Lower half of a sealed camera adapter that locks onto a drone by hand. Datum: axis, z = 0 at the end of the drone's shell, 0.2 mm under the lock ring.
- Socket: bore Ø89, face z = 10; 6 mm keys at 75, 180 and 300° reach in to radius 42.5; screw heads on radius 41, at 45° and every 90°, rise to z = 4.2.
- Lock ring: z = 0.2 to 17, bore Ø104.1, with four lugs that reach in to Ø99.5. It pulls on four lugs, 24° long, centred on 0, 90, 180 and 270°, with a 4° slope at z = 14. Clamp force 230 N.
- Connector 56 x 12, through the floor; board underside z = 12.6, screws at (29.5, 18.5) and (-29.5, -18.5). Vent Ø4 at (-14, 32).
- Controller card: z = 22, screws at (0, ±29).
- Deck: underside at z = 33, on four Ø5 posts that stand on this part's floor at z = 10; Ø101.8 lip, 6 long, O-ring for a Ø102 bore. Screws from below into the posts, with sealant under their heads, radius 39.5 at 20, 160, 200 and 340°.
- Camera 0.6 kg; IP56; 300 a year.

Lugs that slide under load and many bosses suit a moulding in glass-filled nylon. A moulded bore with draft would not seal, so the top 7 mm is bored to Ø102 afterwards. The outside is Ø105.8 there, and the wall 1.9 mm.

Below, a nose of Ø88.5 enters the socket with 0.25 mm round it. Its three grooves are 6.6 mm wide for the keys, and four pockets clear the screw heads. The face at z = 10 meets the socket's, and there the lugs' slopes draw it down. The shoulder starts at z = 17.3, so the ring turns with 0.3 mm to spare.

A 2.5 mm floor at z = 7.5 to 10 closes the nose. It has a window 1 mm wider all round than the connector, to be filled with potting, and the holes for vent and deck screws. Four rests carry the board at z = 12.6. Two drafted pillars lift the controller card to z = 22, over the board.

The part in CadQuery (millimetres):

```python
"""Adapter base. plain: as moulded, before the seal's seat is bored."""

import math
import cadquery as cq

BODY_D = 106
WALL = 2
Z_TOP_LOCK = 414
CLEAR = {2: 2.4, 2.2: 2.5, 2.5: 2.9, 3: 3.4}
PILOT = {2.2: 1.8, 2.9: 2.4}  # for thread-forming screws in nylon
DRAFT = 0.7  # degrees, on mouldings
RING_H = 17
JOURNAL_D = 99
FLANGE_D = 103.6
SOCKET_FACE = 10
LUG_TO = 14
LUGS = 4
LUG_ARC = 24
RAMP = 4
SOCKET_BORE, FLOOR_T, PLUG_FLOOR, PLUG_NOSE, PLUG_BORE = 89, 2.5, 7.5, 3, 94
LOCK_KEY_W, LOCK_KEY_ANGLES = 6, (75, 180, 300)  # unevenly spaced; they are entered 3 mm before the connectors meet
PLUG_FACE, PLUG_SHOULDER = SOCKET_FACE, RING_H + 0.3
INTERFACE_HOLES = (29.5, 18.5)
BOARD_LIFT = 2
CONNECTOR_L = 56
CONNECTOR_W = 12
POTTING_W = 1
FACE_VENT = (-14, 32)
FACE_VENT_HOLE = 4
CONNECTOR_SPARE = 0.6  # the halves stay so far short of bottoming, and the lock's faces are its stop
PLUG_BOARD = PLUG_FLOOR + FLOOR_T + BOARD_LIFT + CONNECTOR_SPARE
Z_SEAM = 447
ADAPTER_CURVE = [(52.9, 0), (52.5, 8), (51.6, 17), (50, 25), (47.5, 30), (43, 32.3)]
DECK_LIP_L = 6
ADAPTER_SCREW_R, ADAPTER_SCREW_ANGLES = 39.5, (20, 160, 200, 340)
CONTROLLER_HOLES = 58
CONTROLLER_Z = 22


def polar(r, angle):
    return (r * math.cos(math.radians(angle)), r * math.sin(math.radians(angle)))


def ring_of(r, angles):
    return [polar(r, a) for a in angles]


def broken(steps):
    """(diameter, z) steps of a turned face; a third number chamfers that corner, a leading or trailing one against the end face."""
    out = []
    for k, (d, z, *edge) in enumerate(steps):
        if not edge:
            out.append((d, z))
            continue
        size = edge[0]
        for way in (-1, 1):
            if 0 <= k + way < len(steps):
                to_d, to_z = steps[k + way][:2]
                run = math.hypot((to_d - d) / 2, to_z - z)
                out.append((d + (to_d - d) * abs(size) / run, z + (to_z - z) * abs(size) / run))
            else:
                out.append((d - 2 * size, z))
    return out


def turned(outside, inside=None):
    """A turned piece from its outside and its bore, both listed upward. In a bore, end chamfers are negative."""
    inside = inside or [(0, outside[0][1]), (0, outside[-1][1])]
    section = [(d / 2, z) for d, z in broken(outside) + broken(inside)[::-1]]
    return cq.Workplane("XZ").polyline(section).close().revolve(360, (0, 0), (0, 1))


def lean(height):
    """What draft takes off a diameter over that height."""
    return 2 * height * math.tan(math.radians(DRAFT))


def level(z):
    return cq.Workplane("XY", origin=(0, 0, z))


def sector(inner_d, outer_d, arc):
    """Ring sector, centred on +x."""
    return (
        cq.Workplane("XY")
        .moveTo(*polar(inner_d / 2, -arc / 2))
        .lineTo(*polar(outer_d / 2, -arc / 2))
        .threePointArc((outer_d / 2, 0), polar(outer_d / 2, arc / 2))
        .lineTo(*polar(inner_d / 2, arc / 2))
        .threePointArc((inner_d / 2, 0), polar(inner_d / 2, -arc / 2))
        .close()
    )


def discs(z, points, d):
    return level(z).pushPoints(points).circle(d / 2)


def around(piece, angles):
    """Copies of a piece, turned about the z axis."""
    return piece.newObject([piece.val().rotate(cq.Vector(0, 0, 0), cq.Vector(0, 0, 1), a) for a in angles])


UP = (True, True, False)
DIAGONALS = (45, 135, 225, 315)
ADAPTER_SCREWS = ring_of(ADAPTER_SCREW_R, ADAPTER_SCREW_ANGLES)
INTERFACE_SCREWS = [(s * INTERFACE_HOLES[0], s * INTERFACE_HOLES[1]) for s in (1, -1)]
INTERFACE_RESTS = INTERFACE_SCREWS + [(-x, y) for x, y in INTERFACE_SCREWS]


def lug_ramp():
    """All that lies above the slope on which a lug of ring and plug meet."""
    return (
        cq.Workplane("XY")
        .box(20, 40, 5, centered=UP)
        .rotate((0, 0, 0), (1, 0, 0), RAMP)
        .translate((JOURNAL_D / 2, 0, LUG_TO))
    )


def connector_window(z, depth):
    return (
        level(z)
        .rect(CONNECTOR_L + 2 * POTTING_W, CONNECTOR_W + 2 * POTTING_W)
        .extrude(depth)
        .edges("|Z")
        .fillet(POTTING_W)
    )


BOSS_D, BOSS_H, BOSS_PILOT = 5, 2, 5.5  # for the interface boards' screws
NOSE_D, NOSE_BORE, PLUG_TOP = SOCKET_BORE - 0.5, SOCKET_BORE - 4.1, PLUG_FLOOR + FLOOR_T
TURNING_STOCK = 0.6  # on the diameter of a moulded face that is then turned for an O-ring


def make_plug(wired):
    """The male half of the lock. wired: with the connector's window, the board's rests and the vent's hole."""
    ledge, tip = PLUG_FACE + 2.2, NOSE_D - lean(PLUG_FACE - PLUG_NOSE)
    lug = (
        sector(JOURNAL_D - 2, FLANGE_D, LUG_ARC)
        .extrude(LUG_TO + 1 - PLUG_FACE, taper=DRAFT)
        .rotate((0, 0, 0), (1, 0, 0), 180)  # narrows downward
        .translate((0, 0, LUG_TO + 1))
        .cut(lug_ramp())
    )
    key_back = level(PLUG_TOP).center(SOCKET_BORE / 2 - 2, 0).box(2 * WALL, LOCK_KEY_W + 2 * WALL, ledge - PLUG_TOP, centered=UP)
    key_depth = PLUG_FACE - PLUG_NOSE
    key_slot = (
        level(PLUG_NOSE)
        .center(SOCKET_BORE / 2, 0)
        .rect(4.8 + lean(key_depth), LOCK_KEY_W + 0.6 + lean(key_depth))
        .extrude(key_depth, taper=DRAFT)
    )
    screw_room = level(PLUG_NOSE).center(NOSE_D / 2, 0).box(6, 7.4, 2.4, centered=UP)

    plug = (
        turned([(tip, PLUG_NOSE, 0.5), (NOSE_D, PLUG_FACE), (JOURNAL_D - lean(PLUG_SHOULDER - PLUG_FACE), PLUG_FACE), (JOURNAL_D, PLUG_SHOULDER)],
               [(NOSE_BORE, PLUG_NOSE), (NOSE_BORE - lean(PLUG_FLOOR - PLUG_NOSE), PLUG_FLOOR), (0, PLUG_FLOOR), (0, PLUG_TOP), (NOSE_D - 4, PLUG_TOP), (NOSE_D - 2, ledge),
                (PLUG_BORE - lean(PLUG_SHOULDER - ledge), ledge), (PLUG_BORE, PLUG_SHOULDER)])
        .union(around(lug, [360 * k / LUGS for k in range(LUGS)]))
        .union(around(key_back, LOCK_KEY_ANGLES))
        .cut(around(key_slot, LOCK_KEY_ANGLES))
        .cut(around(screw_room, DIAGONALS))  # room for the socket's screws
    )
    if wired:
        plug = (
            plug
            .union(discs(PLUG_TOP, INTERFACE_RESTS, BOSS_D).extrude(PLUG_BOARD - PLUG_TOP))
            .union(discs(PLUG_FLOOR, INTERFACE_SCREWS, BOSS_D).extrude(-BOSS_H))
            .cut(discs(PLUG_BOARD, INTERFACE_SCREWS, PILOT[2.2]).extrude(-BOSS_PILOT))
            .cut(connector_window(PLUG_FLOOR, FLOOR_T))
            .cut(discs(PLUG_FLOOR, [FACE_VENT], FACE_VENT_HOLE).extrude(FLOOR_T))
        )
    return plug


def plug_hollow(bore, end):
    """The inside of what stands on a plug, from its shoulder to an end of that bore."""
    step = PLUG_SHOULDER + WALL
    return [(PLUG_BORE, PLUG_SHOULDER), (PLUG_BORE + lean(WALL), step), (bore - lean(end - step), step), (bore, end)]


BASE_TOP, BASE_BORE = Z_SEAM - Z_TOP_LOCK, BODY_D - 2 * WALL
BASE_SEAT = [(BASE_BORE, BASE_TOP - DECK_LIP_L - 1), (BASE_BORE, BASE_TOP, -0.5)]
plain = False

pillars, rim = [(0, s * CONTROLLER_HOLES / 2) for s in (1, -1)], 2 * ADAPTER_CURVE[0][0]
base = (
    make_plug(True)
    .union(turned([(rim + lean(BASE_TOP - PLUG_SHOULDER), PLUG_SHOULDER), (rim, BASE_TOP, 0.3)], plug_hollow(BASE_BORE - TURNING_STOCK, BASE_TOP)))
    .union(discs(PLUG_TOP, pillars, BOSS_D).extrude(CONTROLLER_Z - PLUG_TOP, taper=DRAFT))
    .cut(discs(CONTROLLER_Z, pillars, PILOT[2.2]).extrude(-BOSS_PILOT))
    .cut(discs(PLUG_FLOOR, ADAPTER_SCREWS, CLEAR[2.2]).extrude(FLOOR_T))
)
if not plain:
    base = base.cut(turned(BASE_SEAT))

result = base
```
